A drive unit hangs under a hand-held tester, held in front by this part and behind by a sprung plunger. The drive can be pushed back 3.3 mm against the plunger, and must drop free within that.

Datum: the axis of the front case screw, on the roof of the recess round it. x runs toward the drive, z up, in mm.

- Case screw M2.5, with a washer 6 in diameter under its head
- A recess in the base round the screw: 12.4 wide, 1 deep, its front wall at x -3.1 and its side walls ending at x -0.8
- Drive's front face: x 4.3 when docked. It has a pocket 6.8 wide and 1.8 deep, from z -1.5 to just above 0

The pocket's roof rests on this part with 2.4 N: half the drive's weight and half the push of a spring above it. Hands are oily, and the drive is docked often. Make 10,000 a year.

A flat plate is enough, since the base backs it from above and the case screw is there already. I blank it from 1 mm stainless 304, which needs no plating that docking would rub off.

The tongue is 6 mm wide and enters the drive's pocket by 1.3 mm, which leaves 0.5 mm before the pocket's floor. The plate's play round the screw can add 0.1 mm, and a turn of 2° brings one corner of the tongue another 0.1 mm further in, so the drive falls after a push of 1.5 mm at most, with 1.8 mm of its travel to spare.

The load is 2.4 N at the tongue's tip, 1.7 mm from its root: 2.4 x 1.7 / (6 x 1² / 6) = 4 MPa. Strength is no issue, then; steel is there for the edge, which each docking rubs. The 1.5 mm pocket leaves 0.5 mm free under the plate.

Behind the tongue the plate widens to 12 mm and runs 3 mm past the screw. This heel lies between the recess's side walls with 0.2 mm on each side, and 0.1 mm from its front wall. With the 0.1 mm of play round the screw, the front wall lets the plate turn by about 2° at most when the screw is tightened. That moves the tongue's tip 0.2 mm aside, where the pocket leaves it 0.4 mm, so the tongue stays aimed at its pocket.

CAD program (CadQuery, mm):

```python
"""Dock hook. z = 0 is its underside, 1 mm below the brief's datum."""

import cadquery as cq

GAP = 0.1  # all round the screw
CASE_SCREW_D = (2.5, 3)
BAY_X = (13.5, 131.8)
FRONT_SCREW_X = 9.2
HOOK_T, HOOK_HALF, HOOK_HEEL, HOOK_CATCH = 1, 6, 3, 1.3


def mirrored(points):
    """A closed outline from its half on +y."""
    return [*points, *[(x, -y) for x, y in points[::-1]]]


tongue = BAY_X[0] - FRONT_SCREW_X
outline = mirrored([
    (-HOOK_HEEL, HOOK_HALF),
    (tongue - 0.4, HOOK_HALF),
    (tongue - 0.4, HOOK_HALF / 2),
    (tongue + HOOK_CATCH, HOOK_HALF / 2),
])

hook = (
    cq.Workplane("XY")
    .polyline(outline)
    .close()
    .extrude(HOOK_T)
    .edges("|Z")
    .fillet(0.5)
)
hook = hook.cut(cq.Workplane("XY").circle(CASE_SCREW_D[0] / 2 + GAP).extrude(HOOK_T))

result = hook
```
